The upper half of a drone's motor pod holds the motor, grips the arm and covers the speed controller; take the rotor axis as x = 0 and the arm tube's axis as z = 0, where a finned lower half meets it. The motor's foot lies at z = 17 mm with a 25 mm pilot and four M3 threads on a 32 mm circle, under a 70 mm rotor; the 28.6 mm tube comes in from −x and ends at x = −46, with a 3.2 mm rivet at x = −63, and the lower half offers M3 threads at x = −81 and −72, y = ±21.5, and M2.5 clearance holes at x = 24.75, y = ±19. Inside go a 60 × 58 mm board, cut to stay within 32.1 mm of the rotor axis and clear of the nose screws, and three 2.6 mm motor leads, entering at x = −26 and 6 mm apart; thrust is 115 N and torque 3 N m, water jets must stay out, with liquid gasket at the lower half, the tube and the motor's foot, and 1,200 are made a year.

Thrust acts 68 mm from the middle of the tube's seat, so the clamp must hold 115 × 68 = 7.8 N m. I give the seat 44 mm of length and four M3 screws in side lugs. Behind x = −58 the parting face is cut back by 0.8 mm, so the screws squeeze the tube before the halves touch. A rivet through the ridge secures the tube.

The part is milled from 6061 because pilot, tube seat and motor face must agree with each other, and the metal also carries heat away. The controller's room has a 33 mm radius inside a 35.2 mm outside, which leaves a 2.2 mm wall. Its roof is 3 mm thick and takes the pilot in a 25.05 mm bore. The passage to the tube starts at x = −50, under the clamp's sloping shoulders, where corners of 3.3 mm radius would leave only 0.35 mm of wall, too little to mill safely or to trust against water jets. I give them a 10 mm radius, which leaves 1.6 mm to the shoulders. Small corners with a start at x = −46 would leave 1.4 mm, but also a feather edge on each side of the leads.

The motor screws enter from inside, where water cannot reach their heads. Three 4 mm holes leave room for a grommet round each lead. Two bosses in the room carry the M2.5 threads at the nose. Outside the rotor the nose slopes down at 30°.

CAD program (build123d, mm):

```python
"""Pod body."""

import math
from build123d import *

TUBE_D = 28.575
RIVET_HOLE = 3.3
PITCH = {2: 0.4, 2.5: 0.45, 3: 0.5, 4: 0.7}
TAP_DRILL = {2: 1.6, 2.5: 2.05, 3: 2.5, 4: 3.3}
CLEAR = {2: 2.4, 2.5: 2.9, 3: 3.4, 4: 4.5}
THREAD = {"block": 7.5, "keeper": 6, "wall": 6, "case": 7, "mount": 3.6, "motor": 7, "mast": 4.4, "post end": 8, "post edge": 6, "plunger": 10.5, "bracket": 9}  # depths of the blind threads
LEAD_IN = 0.5
POD_R, POD_TOP, POD_TAIL, NECK_Y, NECK_R = 35.2, 17, -90, 18.5, 80
NOSE_R, NOSE_ROOT, NOSE_CORNER, NOSE_SLOPE, NOSE_SLOPE_R = 45, 42, 25.5, 30, 36.5
TUBE_END, POD_RIVET_X, RIDGE_Y, CLAMP_LEDGE = -46, -63, 8.5, 5.5
CLAMP_X = (-81, -72)
CLAMP_Y = 21.5
CLAMP_LUG_R = 3.5
CLAMP_GAP = 0.8
CLAMP_SLIT_END = -58
CLAMP_SEAT_D, CLAMP_SEAT = 6, CLAMP_LEDGE - 0.3
CLAMP_SCREWS = [(x, s * CLAMP_Y) for x in CLAMP_X for s in (1, -1)]
VENT_X, VENT_W, VENT_Y, VENT_DEPTH = (-43, -39, -35), 1.6, 12.5, 3
SADDLE_X, SADDLE_R, SADDLE_DEPTH, LUG_NOTCH = -47.5, 36, 1.5, (2.5, 1.3)  # the dip between ridge and motor; the notch between two lugs
ROOM_R = 33
ROOM_TOP = 14
PASSAGE_Y, PASSAGE_R = 11, 10  # the wide corners keep clear of the clamp's shoulders
CASE_SCREWS = [(24.75, 19), (24.75, -19)]
CASE_BOSS_R = 3.5
PHASE_X = -26
PHASE_PITCH = 6
PHASE_HOLE = 4
POST_PILOT, POST_SCREW_R = 25, 16
POST_SCREWS = [(POST_SCREW_R * math.cos(math.radians(a)), POST_SCREW_R * math.sin(math.radians(a))) for a in (45, 135, 225, 315)]


def sin(degrees):
    return math.sin(math.radians(degrees))


def cos(degrees):
    return math.cos(math.radians(degrees))


def tan(degrees):
    return math.tan(math.radians(degrees))


def polar(radius, degrees):
    return radius * cos(degrees), radius * sin(degrees)


def outline(points, radius=0, arc=None):
    """A polygon; a third number on a corner is its own radius, and with arc its closing side bows through that point."""
    flat = [tuple(p[:2]) for p in points]
    if sum(a[0] * b[1] - a[1] * b[0] for a, b in zip(flat, flat[1:] + flat[:1])) < 0:
        flat.reverse()
    with BuildSketch() as sketch:
        if arc:
            with BuildLine():
                Polyline(*flat)
                ThreePointArc(flat[-1], arc, flat[0])
            make_face()
        else:
            Polygon(*flat, align=None)
        for p in points:
            if r := p[2] if len(p) > 2 else radius:
                fillet(sketch.vertices().sort_by_distance((p[0], p[1], 0))[0], r)
    return sketch.sketch


def near(shapes, *points):
    return [shapes.sort_by_distance(Vector(*p))[0] for p in points]


def turned(profile):
    """A solid of revolution about z from (radius, z) corners."""
    with BuildPart() as part:
        revolve(Plane.XZ * outline(profile), Axis.Z)
    return part.part


def drilled(d, depth, flat=False):
    """The room of a hole that goes down from z = 0 and ends in the drill's point."""
    return turned([(0, 0), (d / 2, 0), (d / 2, -depth), (0, -depth - (0 if flat else d / 2 * tan(20)))])


def tapped(m, depth):
    """A blind thread, drilled three pitches deeper."""
    core, bottom = TAP_DRILL[m] / 2, depth + 3 * PITCH[m]
    return turned([(0, 0), (m / 2, 0), (m / 2, -depth), (core, -depth), (core, -bottom), (0, -bottom - core * tan(20))])


def mouth(d, wide):
    """A 90 degree countersink or lead-in at z = 0."""
    return turned([(0, 0), (wide / 2, 0), (d / 2, (d - wide) / 2), (0, (d - wide) / 2)])


def sink(tool, way, *points):
    """Cuts a hole at each point, into a face that looks that way."""
    for point in points:
        add(Plane(origin=point, z_dir=way) * tool, mode=Mode.SUBTRACT)


def at_z(points, z):
    return [(x, y, z) for x, y in points]


NECK_X = -math.sqrt((POD_R + NECK_R) ** 2 - (NECK_Y + NECK_R) ** 2)


def pod_outline(lugs=False):
    blend = math.degrees(math.atan2(NECK_Y + NECK_R, NECK_X))
    with BuildSketch() as shape:
        with BuildLine():
            Polyline((POD_TAIL, 0), (POD_TAIL, NECK_Y), (NECK_X, NECK_Y))
            TangentArc((NECK_X, NECK_Y), polar(POD_R, blend), tangent=(1, 0))
            RadiusArc(polar(POD_R, blend), polar(POD_R, NOSE_ROOT), POD_R)
            Line(polar(POD_R, NOSE_ROOT), polar(NOSE_R, NOSE_CORNER))
            RadiusArc(polar(NOSE_R, NOSE_CORNER), (NOSE_R, 0), NOSE_R)
            mirror(about=Plane.XZ)
        make_face()
        fillet(near(shape.vertices(), *[(*polar(POD_R, s * NOSE_ROOT), 0) for s in (1, -1)]), 10)
        fillet(near(shape.vertices(), *[(*polar(NOSE_R, s * NOSE_CORNER), 0) for s in (1, -1)]), 4.5)
        if lugs:
            first, last = CLAMP_X[0] - CLAMP_LUG_R, CLAMP_X[1] + CLAMP_LUG_R
            with Locations(((first + last) / 2, 0)):
                RectangleRounded(last - first, 2 * (CLAMP_Y + CLAMP_LUG_R), CLAMP_LUG_R)
            fillet(near(shape.vertices(), *[(x, s * NECK_Y, 0) for x in (first, last) for s in (1, -1)]), 2.5)
            with Locations(*[((first + last) / 2, s * (CLAMP_Y + CLAMP_LUG_R + LUG_NOTCH[0] - LUG_NOTCH[1])) for s in (1, -1)]):
                Circle(LUG_NOTCH[0], mode=Mode.SUBTRACT)
    return shape.sketch


def pod_room():
    """The controller's room, with the passage to the tube and two screw bosses."""
    (boss_x, boss_y), flare = CASE_SCREWS[0], 50
    tip = -CASE_BOSS_R / sin(flare)
    with BuildSketch() as room:
        Circle(ROOM_R)
        with Locations((TUBE_END - 4, 0)):
            RectangleRounded(30, 2 * PASSAGE_Y, PASSAGE_R, align=(Align.MIN, Align.CENTER))
        for s in (1, -1):
            with Locations(Location((boss_x, s * boss_y, 0), s * math.degrees(math.atan2(boss_y, boss_x)))):
                add(outline([(tip, 0, CASE_BOSS_R), (tip + 10, 10 * tan(flare)), (tip + 10, -10 * tan(flare))]), mode=Mode.SUBTRACT)
        fillet([v for v in room.vertices() if v.X > 0 and abs(v.Y) > 1 and abs(math.hypot(v.X, v.Y) - ROOM_R) < 0.01], 3.3)
    return room.sketch


slope_foot = RIDGE_Y + POD_TOP - CLAMP_LEDGE
with BuildPart() as body:
    extrude(pod_outline(), POD_TOP)
    extrude(pod_outline(lugs=True), CLAMP_LEDGE)
    with BuildSketch(Plane.YZ.offset(POD_TAIL)):  # the clamp's sloping shoulders and the tube's seat
        for s in (1, -1):
            add(outline([(s * (RIDGE_Y - 1), POD_TOP + 1), (s * slope_foot, CLAMP_LEDGE, 5), (s * 30, CLAMP_LEDGE), (s * 30, POD_TOP + 1)]))
        Circle(TUBE_D / 2)
    extrude(amount=TUBE_END - POD_TAIL, mode=Mode.SUBTRACT)
    with Locations((CLAMP_SLIT_END, 0, 0)):
        Box(40, 60, CLAMP_GAP, align=(Align.MAX, Align.CENTER, Align.MIN), mode=Mode.SUBTRACT)
    with BuildSketch(Plane.XZ.rotated((0, 0, -50))):  # the nose falls away outside the can
        Polygon((NOSE_SLOPE_R - 1, POD_TOP + tan(NOSE_SLOPE)), (NOSE_SLOPE_R + 12, POD_TOP - 12 * tan(NOSE_SLOPE)), (NOSE_SLOPE_R + 12, POD_TOP + 1), align=None)
    revolve(axis=Axis.Z, revolution_arc=100, mode=Mode.SUBTRACT)
    with BuildPart(mode=Mode.SUBTRACT):  # the ridge ends in a bevel
        with BuildSketch(Plane.XZ):
            add(outline([(SADDLE_X - SADDLE_DEPTH, POD_TOP), (SADDLE_X, POD_TOP - SADDLE_DEPTH), (0, POD_TOP - SADDLE_DEPTH), (0, POD_TOP)]))
        extrude(amount=SADDLE_R - 0.5, both=True)
        Cylinder(SADDLE_R, 3 * POD_TOP, mode=Mode.SUBTRACT)
    with BuildSketch(Plane.XY.offset(POD_TOP)):
        with Locations(*[(x, s * (VENT_Y + 10)) for x in VENT_X for s in (1, -1)]):
            SlotOverall(20, VENT_W, rotation=90)
    extrude(amount=-VENT_DEPTH, mode=Mode.SUBTRACT)
    extrude(pod_room(), ROOM_TOP, dir=(0, 0, 1), mode=Mode.SUBTRACT)
    sink(drilled(POST_PILOT + 0.05, 4, flat=True), (0, 0, 1), (0, 0, POD_TOP))
    sink(mouth(POST_PILOT, POST_PILOT + 2 * LEAD_IN), (0, 0, 1), (0, 0, POD_TOP))
    sink(drilled(CLEAR[3], 4), (0, 0, 1), *at_z(POST_SCREWS, POD_TOP))
    sink(drilled(PHASE_HOLE, 4), (0, 0, 1), *[(PHASE_X, k * PHASE_PITCH, POD_TOP) for k in (-1, 0, 1)])
    sink(drilled(RIVET_HOLE, 5), (0, 0, 1), (POD_RIVET_X, 0, POD_TOP))
    sink(drilled(CLAMP_SEAT_D, POD_TOP - CLAMP_SEAT, flat=True), (0, 0, 1), *at_z(CLAMP_SCREWS, POD_TOP))
    sink(drilled(CLEAR[3], POD_TOP), (0, 0, 1), *at_z(CLAMP_SCREWS, POD_TOP))
    sink(tapped(2.5, THREAD["case"]), (0, 0, -1), *at_z(CASE_SCREWS, 0))

result = body.part
```
